Behind a charging inlet's two 1,000 V DC pins, one piece must back the pins, insulate them, seal their cables and lead drain water away. Origin: midway between the pins on the gasket's back; y up, z rearward; mm.

- Pins at x = ±13.5: collars 19 across, z = 0 to 5; barrels 15 across, to z = 24. One may take 100 N rearward.
- Cables: 13.3 across. Their seals need a 17.5 bore, 9 deep. Behind each sits a collet with keys 3 wide and 1 high, under an M22 x 1.5 nut.
- Sensor boots, 5.2 x 4.6 x 14.3 long, start at z = 0, centred 11.7 outward of each pin, and must press on its collar.
- The gasket's barrier: 2 x 22, 5 high, at x = 0.
- Housing posts, 6.6 across, end at z = 2: (±22.5, ±21.5). Each takes a 2.9 tapping screw from behind.
- Sump: 10 x 13 at y = -19.2; hose bore 12.
- A 47 mm round neighbour is centred at y = 41.3.
- V-0, -30 to +50 °C, 20,000 yearly.

The pins and the drain share one gasket, so a single base 4.5 mm thick presses on it and carries two tubes and the spout. PA6-GF30 V0 insulates, is stiff and meets V-0. It is injection moulded, and two jaws form both threads.

- **Push:** each collar rests on a ledge from about 16.1 to 19 mm across: 100 / 80 mm² = 1.3 MPa.
- **Tubes:** they are 37 mm long, enough for the barrel, a 2 mm step and the 9 mm seal seat. About 1.3 mm of wall is left under the thread.
- **Notches:** 3.2 mm wide, they take the collets' keys, so tightening a nut doesn't twist the cable.
- **Sensors:** each pocket opens toward its pin and lets the boot overlap the collar by 0.4 mm.
- **Between the poles:** a slotted hood fits over the gasket's barrier, and a web joins the tubes.
- **Base:** four sockets, 2 mm deep, stop on the posts and so fix the gasket's squeeze.
- **Spout:** 12 mm outside for the hose, 9 mm inside.

The model, in CadQuery:

```python
"""DC sleeve. One base with the drain spout and a tube for each pole, which backs its collar, covers its barrel and ends as an M22 x 1.5 gland.

Origin on the axis of the 47 mm round neighbour, 41.3 above the point midway between the pins, on the gasket's back; y up, z rearward.
"""

from math import atan2, degrees, hypot, radians, tan
import cadquery as cq

DRAFT = 0.5
WALL = 2
PLAY = 0.2
DC_Y = -41.3
DC_PITCH = 27
DC_AT = [(-DC_PITCH / 2, DC_Y), (DC_PITCH / 2, DC_Y)]
DC_SHROUD = 39
SPOUT_Y, SPOUT_D, SPOUT_BORE, SPOUT_L = -62, 12, 9, 26  # takes a 12 mm hose and its clip
LAND = 2.5
PLATE_T = 3
BASE_T = 4.5
BASE_DRAFT = 1
DC_TAIL = dict(collar=19, collar_t=5, barrel=15, lead=13.3, seat=17.5, seat_l=9)
LEAD_IN = 0.4
SUMP_Y = -60.5
SUMP_W = 10
SUMP_L = 13
SCREW_HOLE = 3.3
SCREW_BOSS = 6.6
SPIGOT, EAR_D = 2, 10  # each post enters the piece that it carries
REAR_D = 47
SLEEVE_EAR, BARRIER_H, BARRIER_L = (9, 21.5), 5, 22
SLEEVE_L, GLAND_D, GLAND_PITCH, GLAND_L = 37, 22, 1.5, 9
THREAD_Z = SLEEVE_L - GLAND_L - GLAND_PITCH
KEY_W = 3
KEY_H = 1
SENSOR_X = 11.7
SENSOR_EXIT = 12.6
BOOT_W = 5.2
BOOT_POCKET = 14.5
SLEEVE_SCREWS = [(sx * (DC_PITCH / 2 + SLEEVE_EAR[0]), DC_Y + sy * SLEEVE_EAR[1]) for sx in (-1, 1) for sy in (-1, 1)]


def rod(at, d, start, end, taper=DRAFT):
    """A round boss or core at each point: d across at z = start, narrowing toward z = end."""
    radii = [d / 2, d / 2 - abs(end - start) * tan(radians(taper))]
    if end < start:
        radii.reverse()
    cone = cq.Solid.makeCone(radii[0], radii[1], abs(end - start), cq.Vector(0, 0, min(start, end)))
    return cq.Workplane("XY").pushPoints(at).eachpoint(lambda loc: cone.moved(loc))


def base_slot(at, length, width, angle=0):
    """A slot of the base: length x width at z = BASE_T, narrowing toward z = 0."""
    inset = BASE_T * tan(radians(BASE_DRAFT))
    return (
        cq.Workplane("XY")
        .center(*at)
        .slot2D(length - 2 * inset, width - 2 * inset, angle)
        .extrude(BASE_T, taper=-BASE_DRAFT)
    )


def barrier_block(grow):
    return (
        cq.Workplane("XY")
        .center(0, DC_Y)
        .rect(WALL + 2 * grow, BARRIER_L + 2 * grow)
        .extrude(BARRIER_H + grow, taper=DRAFT)
    )


def sensor_block(x, grow, length):
    return (
        cq.Workplane("XY")
        .center(x, DC_Y)
        .rect(BOOT_W + 2 * grow, BOOT_W + 2 * grow)
        .extrude(length, taper=DRAFT)
        .edges("not #Z")
        .fillet(0.5 + grow)
    )


sleeve = base_slot((0, DC_Y), DC_PITCH + DC_SHROUD, DC_SHROUD)
sleeve = sleeve.union(base_slot((0, SUMP_Y), SUMP_L + 2 * LAND, SUMP_W + 2 * LAND, 90))
for x, y in SLEEVE_SCREWS:
    ear_x, ear_y = 0.9 * x, DC_Y + 0.75 * (y - DC_Y)
    dx, dy = x - ear_x, y - ear_y
    sleeve = sleeve.union(base_slot((ear_x, ear_y), 2 * hypot(dx, dy) + EAR_D, EAR_D, degrees(atan2(dy, dx))))
sleeve = sleeve.cut(rod([(0, 0)], REAR_D + 2 * PLAY, BASE_T, 0, -BASE_DRAFT))

# web between the tubes, and a hood over the gasket's barrier
web = (
    cq.Workplane("XY", origin=(0, DC_Y, BASE_T))
    .rect(DC_PITCH - GLAND_D + 1, PLATE_T)
    .extrude(THREAD_Z - BASE_T - 1, taper=DRAFT)
)
sleeve = sleeve.union(web).union(barrier_block(WALL)).cut(barrier_block(PLAY))

spout_at = [(0, SPOUT_Y)]
sleeve = sleeve.union(rod(spout_at, SPOUT_D, SPOUT_L, BASE_T, -DRAFT))
sleeve = sleeve.cut(rod(spout_at, SPOUT_BORE, SPOUT_L, 0, -DRAFT))

sleeve = sleeve.union(rod(DC_AT, GLAND_D + 0.4, THREAD_Z, BASE_T, -DRAFT))
sleeve = sleeve.union(cq.Workplane("XY").pushPoints(DC_AT).circle(GLAND_D / 2).extrude(SLEEVE_L))

# each sensor's pocket is open toward its pin's collar
for side in (-1, 1):
    sensor_x = side * (DC_PITCH / 2 + SENSOR_X)
    sleeve = sleeve.union(sensor_block(sensor_x, 1.6, BOOT_POCKET + 1.6))
    sleeve = sleeve.cut(sensor_block(sensor_x, 0, BOOT_POCKET))

# a pocket with a ledge for the collar, room for the crimped barrel, and a seat with a lead-in for the lead's seal
seat = SLEEVE_L - DC_TAIL["seat_l"]
sleeve = (
    sleeve.cut(rod(DC_AT, DC_TAIL["collar"] + 0.3, DC_TAIL["collar_t"], 0, -DRAFT))
    .cut(rod(DC_AT, 1.025 * DC_TAIL["barrel"] + 0.35, seat - WALL, 0, -DRAFT))
    .cut(rod(DC_AT, DC_TAIL["seat"], seat, SLEEVE_L, -DRAFT))
    .cut(rod(DC_AT, DC_TAIL["seat"] + 2 * LEAD_IN, SLEEVE_L, SLEEVE_L - 1, 22))
    .cut(rod(DC_AT, DC_TAIL["lead"] + 1.2, seat - WALL, seat, -DRAFT))
)

exits = [(side * (DC_PITCH / 2 + SENSOR_EXIT), DC_Y) for side in (-1, 1)]
sleeve = sleeve.cut(rod(exits, 2.4, BOOT_POCKET, BOOT_POCKET + WALL, -DRAFT))

# notches for the collet's keys
notches = (
    cq.Workplane("XY", origin=(0, 0, SLEEVE_L))
    .pushPoints(DC_AT)
    .box(KEY_W + PLAY, GLAND_D + 1, 2 * (KEY_H + PLAY))
)
sleeve = sleeve.cut(notches)

# post sockets
sleeve = sleeve.cut(rod(SLEEVE_SCREWS, SCREW_BOSS + PLAY, SPIGOT, 0, -DRAFT))
sleeve = sleeve.cut(rod(SLEEVE_SCREWS, SCREW_HOLE, BASE_T, SPIGOT, -DRAFT))

result = sleeve
```
